- Closes a six-cell car battery, seals cell from cell and leads gas out. 500,000 a year.
- Datum: middle of the battery's base; x across, y along, z up, mm.
- Polypropylene case: rim 178 × 282 outside, 1.5 partitions at y 0, ±42.7, ±85.4, all ending at z 152.5.
- Terminals at x −47.5, y ±106.75, the positive at +106.75: cone foot at z 175; below it a 21 root, 20.5 deep, its top 8 a hexagon 23 across flats.
- Six valves at x 26, y ±21.35, ±64.05, ±106.75: M18 × 2.5 shank, 25.4 flange, 14 tall above its seat; O-ring of 2 cord under the flange, another of 1.5 on a 23.9 land.
- Each end takes a 6 mm vent spigot and a 5.7 × 3 porous disc.
- A carry strap's 19.2 band rests along x 0 when it is down: underside z 174 at y ±88, 167.6 at ±124, then turning down. The strap slides up by 78; a snap tongue at each of its ends bends in towards the lid's skirt as the strap is fitted to the case.
- Loads: 20 kPa gas; 720 N outward on each end wall.

The lid must join the case gas-tight along the rim and five partitions, so it is polypropylene like the case and hot-plate welded, with 1 mm of extra height to melt. It is injection moulded round both terminals, whose hexagons then cannot turn.

The deck is 2.5 thick. Eight webs, 1.2 thick, cross each end cell and tie the top of the end wall against the 720 N.

Each valve sits in a 26 mm well. The gland under its flange is 1.5 deep, so the 2 mm cord is squeezed by a quarter however hard the valve is tightened. Two long side pins form a gas channel, 5 mm narrowing to 3.7, through all the wells and meet in the third, so either port vents every cell. Each port narrows from 6.4 to 5.9 to grip the spigot, and its disc sits against a step. Notches in the deck let the band sink in.

The part in CadQuery (millimetres):

```python
"""Lid."""

import math
import cadquery as cq

DRAFT = 0.5
SLOPE = math.tan(math.radians(DRAFT))
CASE_X, CASE_Z, CASE_R = 90, 152.5, 2.5
CASE_Y, LEDGE_Y = 142, 153  # Group 65 length
WAIST_Z = 24
BELLY_Z = 56
RIM_INSET = 1
RAIL_X = 9.9
MELT = 1
FLASH_W = 1
LID_FLASH_H = 1.7
CELLS = 6
PITCH = 42.7
FLOOR_T = 3.5
CELL_R = 1.5
INNER_R = 0.8
CELL_YS = [(k - (CELLS - 1) / 2) * PITCH for k in range(CELLS)]
PARTITION_YS = [y + PITCH / 2 for y in CELL_YS[:-1]]
CELL_ROWS = [(FLOOR_T, 81.3), (WAIST_Z, 81.5), (BELLY_Z, 86.2), (CASE_Z + MELT, 87.1)]  # z, x
END_ROOM = 10.3
LUG_X = 47.5
SKIRT_X, SKIRT_Y, SKIRT_Z, SKIRT_R, SKIRT_PLAY, STEP_Z = 91.3, CASE_Y + 1.5, 147, 4, 0.3, 155
DECK_X, DECK_Y, DECK_Z, DECK_R, EDGE_R, LID_T, LID_DRAFT = 86, CASE_Y - 1.7, 174, 3, 1.5, 2.5, 1
VENT_X, VENT_Z, PORT_D, BOSS_W, BOSS_L, BOSS_CHAMFER = 20, 164.5, 6.4, 20.6, 8, 3
PORT_LEAD, PORT_GRIP_D, PORT_DEPTH = 2, 5.9, 10  # grips the 6 mm spigot of a vent elbow or plug
ARRESTOR_D, ARRESTOR_T, CHANNEL_D, CHANNEL_DRAFT, DUCT_W, LID_PARTITION_T = 5.7, 3, 5, 0.25, 10, 2
VALVE_X, RECESS_W, RECESS_Z, WELL_D, WELL_T, WELL_LEAD = 26, 34, 171.5, 26, 2.2, 0.6
SEAT_Z, GLAND_D, GLAND_H, NECK_H, NECK_T = 158.5, 23.2, 1.5, 10, 3.2  # the gland's depth alone sets the squeeze of the plug seal
RECESS_L = 266
LID_WEB_XS, LID_WEB_T = (-48, -28, -17, -6, 6, 16, 36, 48), 1.2  # over the end cells, to hold the top of the end walls
PORT_POCKET_W, PORT_POCKET_L, PORT_POCKET_Z = 5.5, 13, 169.7  # cores out the lid over each port
NOTCH_X, NOTCH_Y = RAIL_X, SKIRT_Y - 1.4  # behind the strap
COLLAR_D, COLLAR_Z = 33, 175
SIGN_X, SIGN_Y, SIGN_L, SIGN_W, SIGN_H = -75.5, 128, 10, 1.2, 1  # raised polarity signs
POSTS = [(-LUG_X, CELL_YS[0]), (-LUG_X, CELL_YS[-1])]  # negative, positive
WELLS = [(VALVE_X, y) for y in CELL_YS]
ROOT_D, ROOT_H, HEX_AF, HEX_T, ROOT_BOSS_D, HEX_BOSS_D = 21, 20.5, 23, 8, 26, 31.5
RINGS = 3
RING_PITCH = 3.5
RING_GAP = 1.8
RING_CORE_D = 18
RING_ZS = [-HEX_T - RING_PITCH * (k + 1) for k in range(RINGS)]
THREAD_D = 18
STRAP_W = 19.2
TIP_Z = 113
KNEE_Z = 222
KNEE_R = 25
STRAP_Y = 145.6
SPINE = 0.8
RISE = 10
CROWN_R = 250
STOW = 78
KNEE_Y = STRAP_Y - (KNEE_Z - TIP_Z) * SLOPE - KNEE_R * math.cos(math.radians(DRAFT))
RAMP = (KNEE_Y - (CROWN_R - KNEE_R) * math.sin(math.radians(RISE))) / math.cos(math.radians(RISE))


def at_height(z, x=0, y=0):
    """A level workplane at height z."""
    return cq.Workplane("XY", origin=(x, y, z))


def flare(height, draft):
    """How much wider a drafted body gets over a height."""
    return 2 * height * math.tan(math.radians(draft))


def turned(points):
    """A solid of revolution about z, from (r, z) points."""
    return cq.Workplane("XZ").polyline(points).close().revolve(360, (0, 0, 0), (0, 1, 0))


def rounded(width, length, radius):
    """A rectangle with rounded corners."""
    return cq.Sketch().rect(width, length).vertices().fillet(radius)


def placed(body, points):
    """Copies of a body at (x, y) points."""
    return cq.Workplane("XY").pushPoints(points).eachpoint(lambda loc: body.val().moved(loc)).combine()


def cell_plan(x, partition_t):
    """The six cells from above, x to each side."""
    plan = cq.Sketch()
    for y, way in zip(CELL_YS, (-1, *[0] * (CELLS - 2), 1)):
        plan = plan.push([(0, y + way * END_ROOM / 2)]).rect(2 * x, PITCH - partition_t + abs(way) * END_ROOM)
    return plan.reset().vertices().fillet(CELL_R)


def weld_land(x, partition_t, z, height):
    """A layer on the rim and the partitions, with the cells left open."""
    cells = at_height(z).placeSketch(cell_plan(x, partition_t)).extrude(height)
    rim = rounded(2 * (CASE_X - RIM_INSET - SKIRT_PLAY), 2 * (CASE_Y - RIM_INSET - SKIRT_PLAY), CASE_R)
    return at_height(z).placeSketch(rim).extrude(height).cut(cells)


def terminal_root():
    """What the lid is moulded round: ring ribs against acid creep, a hexagon against twist."""
    hexagon = cq.Workplane("XY").polygon(6, HEX_AF / math.cos(math.pi / 6)).extrude(-HEX_T)
    gaps = (
        cq.Workplane("XZ")
        .pushPoints([(RING_CORE_D / 2, z) for z in RING_ZS])
        .rect(ROOT_D / 2, RING_GAP, centered=False)
        .revolve(360, (0, 0, 0), (0, 1, 0))
    )
    return cq.Workplane("XY").circle(ROOT_D / 2).extrude(-ROOT_H).union(hexagon).cut(gaps)


def well_room():
    """A valve's bore with its lead-in, its seat, and the gland for the plug seal."""
    top = WELL_D / 2 + (RECESS_Z - SEAT_Z) * SLOPE
    return turned([(0, SEAT_Z - GLAND_H), (GLAND_D / 2, SEAT_Z - GLAND_H), (GLAND_D / 2, SEAT_Z), (WELL_D / 2, SEAT_Z),
                   (top, RECESS_Z - WELL_LEAD), (top + WELL_LEAD / 2, RECESS_Z), (0, RECESS_Z)])


def gas_channel(way, outside=1):
    """From the port at that end, past a step for the flame arrestor, into the third well. There the two meet, so either port vents all six cells."""
    length, step = SKIRT_Y - way * CELL_YS[2] - WELL_D / 4, PORT_DEPTH + ARRESTOR_T
    tip = CHANNEL_D / 2 - (length - step) * math.tan(math.radians(CHANNEL_DRAFT))
    pin = turned([(0, -outside), (PORT_D / 2, -outside), (PORT_D / 2, 0), (PORT_GRIP_D / 2, PORT_LEAD), (ARRESTOR_D / 2, step), (CHANNEL_D / 2, step), (tip, length), (0, length)])
    return pin.rotate((0, 0, 0), (1, 0, 0), 90 * way).translate((VENT_X, way * SKIRT_Y, VENT_Z))


def strap_notches(wall=0):
    """The band lies in them when the strap is down; at the skirt they make way for the tongue as it snaps in."""
    height = DECK_Z - SKIRT_Z + 2
    arch = under_strap(SPINE + wall).translate((0, 0, -STOW))
    deck = at_height(SKIRT_Z - 1).rect(2 * STRAP_W, 2 * (NOTCH_Y - wall)).extrude(height, taper=DRAFT).intersect(arch)
    width, length, growth = 2 * (NOTCH_X + wall), 2 * LEDGE_Y, flare(height, LID_DRAFT)
    notches = (
        at_height(SKIRT_Z - 1)
        .rect(width, length)
        .workplane(offset=height)
        .rect(width + growth, length + growth)
        .loft()
    )
    return notches.cut(deck)


def strap_line(start, inset):
    """The strap's run, from the height start on the near leg over the crown to the far leg."""
    rise = math.radians(RISE)
    knee_z = KNEE_Z - KNEE_R * math.sin(math.radians(DRAFT))
    crown_z = knee_z + RAMP * math.sin(rise) - (CROWN_R - KNEE_R) * math.cos(rise)

    def bend(y, z, radius, angle):
        a = math.radians(angle)
        return y + (radius - inset) * math.sin(a), z + (radius - inset) * math.cos(a)

    steep = 90 - DRAFT
    knee = [bend(KNEE_Y, knee_z, KNEE_R, angle) for angle in (RISE, (RISE + steep) / 2, steep)]
    foot = (knee[-1][0] + (knee[-1][1] - start) * SLOPE, start)
    far = [bend(0, crown_z, CROWN_R, RISE), *knee, foot]
    near = [(-y, z) for y, z in reversed(far)]
    return (
        cq.Workplane("YZ")
        .moveTo(*near[0])
        .lineTo(*near[1])
        .threePointArc(near[2], near[3])
        .lineTo(*near[4])
        .threePointArc(bend(0, crown_z, CROWN_R, 0), far[0])
        .lineTo(*far[1])
        .threePointArc(far[2], far[3])
        .lineTo(*far[4])
    )


def under_strap(inset):
    """The room under the raised strap, inset from the plane of its ends' backs."""
    return strap_line(TIP_Z - 2 * STRAP_W, inset).close().extrude(2 * STRAP_W, both=True)


def recess(z, height, length, width):
    """A drafted slot along the row of valves, wider towards the top."""
    growth = flare(height, 2 * LID_DRAFT)
    return (
        at_height(z, VALVE_X)
        .slot2D(length, width, 90)
        .workplane(offset=height)
        .slot2D(length + growth, width + growth, 90)
        .loft()
    )


welded = True  # drawn after welding, with its flash; False gives the lid as moulded, with the 1 mm to melt

under, low, floor, outer, neck = DECK_Z - LID_T, SEAT_Z - NECK_H, SEAT_Z - GLAND_H - WELL_T, WELL_D / 2 + WELL_T, THREAD_D / 2 + NECK_T
well = turned([(THREAD_D / 2, low), (neck, low), (neck + 0.2, floor), (outer, floor), (outer + 0.3, RECESS_Z), (THREAD_D / 2, RECESS_Z)])
chamber, channels, root = well_room(), [gas_channel(way) for way in (-1, 1)], terminal_root()
cells, notches, notch_walls = cell_plan(DECK_X - LID_T, LID_PARTITION_T), strap_notches(), strap_notches(LID_T)
flash = weld_land(DECK_X - LID_T - FLASH_W, LID_PARTITION_T + 2 * FLASH_W, CASE_Z, LID_FLASH_H)
melt_ribs = weld_land(CELL_ROWS[-1][1], LID_PARTITION_T, CASE_Z - MELT, MELT)

boss = (
    at_height(SKIRT_Z, VENT_X, SKIRT_Y - BOSS_L / 2)
    .rect(BOSS_W, BOSS_L)
    .extrude(DECK_Z - SKIRT_Z, taper=LID_DRAFT)
    .faces(">Z").edges("|Y").chamfer(BOSS_CHAMFER)
    .faces(">Y").edges("not <Z").fillet(INNER_R)
)

rooms = (
    at_height(CASE_Z)
    .placeSketch(cells)
    .extrude(under - CASE_Z, taper=LID_DRAFT)
    .faces(">Z").edges().fillet(INNER_R)
    .cut(notch_walls)
)

duct_h = under + 1 - VENT_Z + DUCT_W / 2
section = (
    cq.Sketch()
    .trapezoid(DUCT_W + 0.5, duct_h, 90 - LID_DRAFT, angle=180)
    .vertices("<Y")
    .fillet(DUCT_W / 2 - 0.5)
)
duct = (
    cq.Workplane("XZ", origin=(VENT_X, 0, VENT_Z - DUCT_W / 2 + duct_h / 2))
    .placeSketch(section)
    .extrude(DECK_Y - 1, both=True)
)

# skirt, deck and port bosses
skirt, deck = [
    at_height(z0)
    .placeSketch(rounded(2 * x, 2 * y, radius))
    .extrude(z1 - z0, taper=LID_DRAFT)
    .faces(">Z").edges().fillet(EDGE_R)
    for x, y, radius, z0, z1 in ((SKIRT_X, SKIRT_Y, SKIRT_R, SKIRT_Z, STEP_Z), (DECK_X, DECK_Y, DECK_R, STEP_Z, DECK_Z))
]
deck_foot = cq.selectors.BoxSelector((-DECK_X - 1, -DECK_Y - 1, STEP_Z - 0.1), (DECK_X + 1, DECK_Y + 1, STEP_Z + 0.1))
lid = skirt.union(deck).edges(deck_foot).fillet(INNER_R)
lid = lid.union(boss).union(boss.mirror("XZ"))

# the seat for the case's rim, and a room over each cell
seat = (
    at_height(SKIRT_Z)
    .placeSketch(rounded(2 * (CASE_X - RIM_INSET + SKIRT_PLAY), 2 * (CASE_Y - RIM_INSET + SKIRT_PLAY), CASE_R))
    .extrude(CASE_Z - SKIRT_Z, taper=LID_DRAFT)
)
lid = lid.cut(seat).cut(rooms).union(flash if welded else melt_ribs)

web_l, web_h = PITCH + END_ROOM, under - CASE_Z - 1
web_growth = flare(web_h, DRAFT)
web = (
    at_height(CASE_Z + 2)
    .rect(LID_WEB_T, web_l)
    .workplane(offset=web_h)
    .rect(LID_WEB_T + web_growth, web_l + web_growth)
    .loft()
)
lid = lid.union(placed(web, [(x, way * (PARTITION_YS[-1] + web_l / 2)) for x in LID_WEB_XS for way in (-1, 1)]))

# the sunken row of valve wells, the gas channel and the strap's notches
lid = (
    lid.union(recess(under, RECESS_Z - DECK_Z, RECESS_L + 2 * LID_T, RECESS_W + 2 * LID_T))
    .union(placed(well, WELLS))
    .union(duct)
    .cut(recess(RECESS_Z, DECK_Z - RECESS_Z, RECESS_L, RECESS_W))
)

pocket_h = DECK_Z - PORT_POCKET_Z
pocket_growth = flare(pocket_h, 2 * LID_DRAFT)
pocket_top = rounded(PORT_POCKET_W + pocket_growth, PORT_POCKET_L + pocket_growth, INNER_R + pocket_growth / 2)
pocket = (
    at_height(PORT_POCKET_Z)
    .placeSketch(rounded(PORT_POCKET_W, PORT_POCKET_L, INNER_R), pocket_top.moved(cq.Location(cq.Vector(0, 0, pocket_h))))
    .loft()
)
lid = lid.cut(placed(pocket, [(VENT_X, way * (SKIRT_Y - LID_T - PORT_POCKET_L / 2)) for way in (-1, 1)]))

lid = lid.cut(placed(chamber, WELLS))
for channel in channels:
    lid = lid.cut(channel)
lid = lid.cut(notches)

# terminal bosses, collars and polarity signs
for across, depth in ((ROOT_BOSS_D, ROOT_H), (HEX_BOSS_D, HEX_T + LID_T)):
    top_r = (across + flare(depth - LID_T, LID_DRAFT)) / 2
    post = turned([(0, COLLAR_Z - depth), (across / 2, COLLAR_Z - depth), (top_r, COLLAR_Z - LID_T), (0, COLLAR_Z - LID_T)])
    lid = lid.union(placed(post, POSTS))
collar = turned([(0, DECK_Z), (COLLAR_D / 2, DECK_Z), (COLLAR_D / 2 - 0.5, COLLAR_Z), (0, COLLAR_Z)])
lid = lid.union(placed(collar, POSTS)).cut(placed(root.translate((0, 0, COLLAR_Z)), POSTS))

signs = (
    at_height(DECK_Z)
    .pushPoints([(SIGN_X, -SIGN_Y), (SIGN_X, SIGN_Y)])
    .rect(SIGN_W, SIGN_L)
    .extrude(SIGN_H)
    .pushPoints([(SIGN_X, SIGN_Y)])
    .rect(SIGN_L, SIGN_W)
    .extrude(SIGN_H)
)

result = lid.union(signs)
```
